- A small coil spring on a guide rod presses a walking machine's toe flat. This part is the cross pin on the toe that takes the spring's thrust and lets the rod slide through.
- Datum: the toe's middle, y across.
- Toe walls: inner faces at y = ±28, each 1.9 mm thick, with 6 mm holes in line. The part turns in them as the toe rises by 70°.
- Rod: steel, 3 mm, crossing at y = 0 and square to the pin; it slides about 13 mm.
- Spring: 6 mm outside, 0.8 mm wire, round the rod, pressing with 13 to 30 N.
- No oil, as the floor must stay clean.
- Make 2 for the year.

The rod slides dry, so I choose brass, which runs on steel without seizing and turns easily from bar.

The body is 8 mm across, wider than the 6 mm spring that presses on it. A 3.1 mm cross hole guides the rod with 0.1 mm of play and leaves 2.45 mm of brass on either side. Bending is slight: 30 N × 56/4 = 420 N mm.

At each end a journal of 5.94 mm turns in the wall's 6 mm hole. It is 3.2 mm long, so it passes right through the wall and stands about 1 mm proud. The shoulders lie at y = ±27.8, 0.2 mm inside each wall. The walls thus hold the pin in place without clips, and it stays free to turn.

The part in FreeCAD (millimetres):

```python
"""Toe trunnion. The pin lies along z here, which is y on the toe; z = 0 is the toe's middle, and the rod passes along x."""

import FreeCAD as App
import Part
from FreeCAD import Vector

BREAK = 0.4  # lead-in on the journals' ends
INNER_Y = 31  # from the middle; the toe walls' inner faces lie 3 mm inside this
NOSE_Y = INNER_Y - 3
TRUNNION_D, JOURNAL_D, JOURNAL_L, TRUNNION_PLAY = 8, 6, 3.2, 0.2  # between the walls
TOE_ROD_D = 3


def turned(outline):
    """Half section about Z from (diameter, z) corners."""
    points = [Vector(d / 2, 0, z) for d, z in outline]
    return Part.Face(Part.makePolygon(points + points[:1]))


def trunnion_outline():
    d, shoulder = JOURNAL_D - 0.06, NOSE_Y - TRUNNION_PLAY
    upper = [(TRUNNION_D, shoulder), (d, shoulder), (d, shoulder + JOURNAL_L - BREAK), (d - 2 * BREAK, shoulder + JOURNAL_L)]
    return [(w, -z) for w, z in upper[::-1]] + upper


ROD_SLIDE_HOLE = TOE_ROD_D + 0.1
hole = ROD_SLIDE_HOLE

outline = trunnion_outline()
half = turned([(0, outline[0][1]), *outline, (0, outline[-1][1])])
trunnion = half.revolve(Vector(0, 0, 0), Vector(0, 0, 1), 360)
trunnion = trunnion.cut(Part.makeCylinder(hole / 2, 2 * TRUNNION_D, Vector(-TRUNNION_D, 0, 0), Vector(1, 0, 0)))

result = trunnion
Part.show(result)
```
